In a wafer robot, each lifting cage slides on two rods, and each rod runs in a guide block. The blocks stand beside the ends of the frame's uprights, not in line with them. This part joins one block to one upright.

- Upright's end face: 12 mm wide, with two M5 threads 40 mm apart in height, level with the block's middle.
- Block: 40 mm wide and 77 mm high. Its axis is 28 mm to the side of the upright's, and its back stands 8 mm in front of the upright's end.
- The block has two through holes for M5, from its middle at (14, 21) and (-14, -21) mm.
- Blocks stand to the left of some uprights and to the right of others.
- The block must be able to shift 0.2 mm to line up with its rod before it is locked.
- A hand leaning on the arm twists each block with 4 N m.
- Four a robot, 240 a year.

Since block and upright lie side by side with an 8 mm step between their faces, a flat 8 mm plate bridges them. It is milled from 6061-T6 plate of that thickness, so only outline and holes are cut.

The outline is 54 x 77 mm. It covers the upright's full 12 mm and the block's full face, so both seat over the plate's whole height. Twisted by the hand, the plate sees about 3 x 4,000 / (77 x 8²) = 2.4 MPa, and the two upright screws take 4,000 / 40 = 100 N each.

The block's screws go into M5 threads through the full 8 mm. The upright's screws pass through 5.5 mm holes, which give 0.25 mm each way to line the block up. Their 8.5 mm heads clear the block's side by 3.75 mm, so a key can reach them with the block in place.

The block's hole pattern is the same after half a turn, so one part serves left and right.

CAD program (OpenSCAD, mm):

```openscad
// Guide plate. Joins a guide block to the end of an upright; its origin lies behind the middle of the block.

$fn = 96;

CLEAR_5 = 5.5;
PLATE = 12;
AXIS_Y = 225;
FOOT_WIDTH = 96;
UPRIGHT_X = (FOOT_WIDTH - PLATE) / 2;
UPRIGHT_LENGTH = 244;
COLUMN_X = 70;
GUIDE_Y = 80;
BLOCK_WIDTH = 40;
BLOCK_DEPTH = 30;
BLOCK_HEIGHT = 77;
BLOCK_SCREWS = [[14, 21], [-14, -21]];
GUIDE_PLATE = AXIS_Y - UPRIGHT_LENGTH / 2 - GUIDE_Y - BLOCK_DEPTH / 2;
GUIDE_PLATE_SCREWS = [for (z = [-20, 20]) [UPRIGHT_X - COLUMN_X, z]];
eps = 0.01;

module holes(points, d, depth) {
    for (p = points)
        translate([p[0], p[1], -eps])
            cylinder(d = d, h = depth + 2 * eps);
}

// A rectangle between two x and two y.
module oblong(xs, ys) {
    translate([xs[0], ys[0]])
        square([xs[1] - xs[0], ys[1] - ys[0]]);
}

function centred(size) = [-size / 2, size / 2];

difference() {
    linear_extrude(GUIDE_PLATE)
        oblong([UPRIGHT_X - PLATE / 2 - COLUMN_X, BLOCK_WIDTH / 2], centred(BLOCK_HEIGHT));
    holes(GUIDE_PLATE_SCREWS, CLEAR_5, GUIDE_PLATE);
    holes(BLOCK_SCREWS, 5, GUIDE_PLATE);
}
```
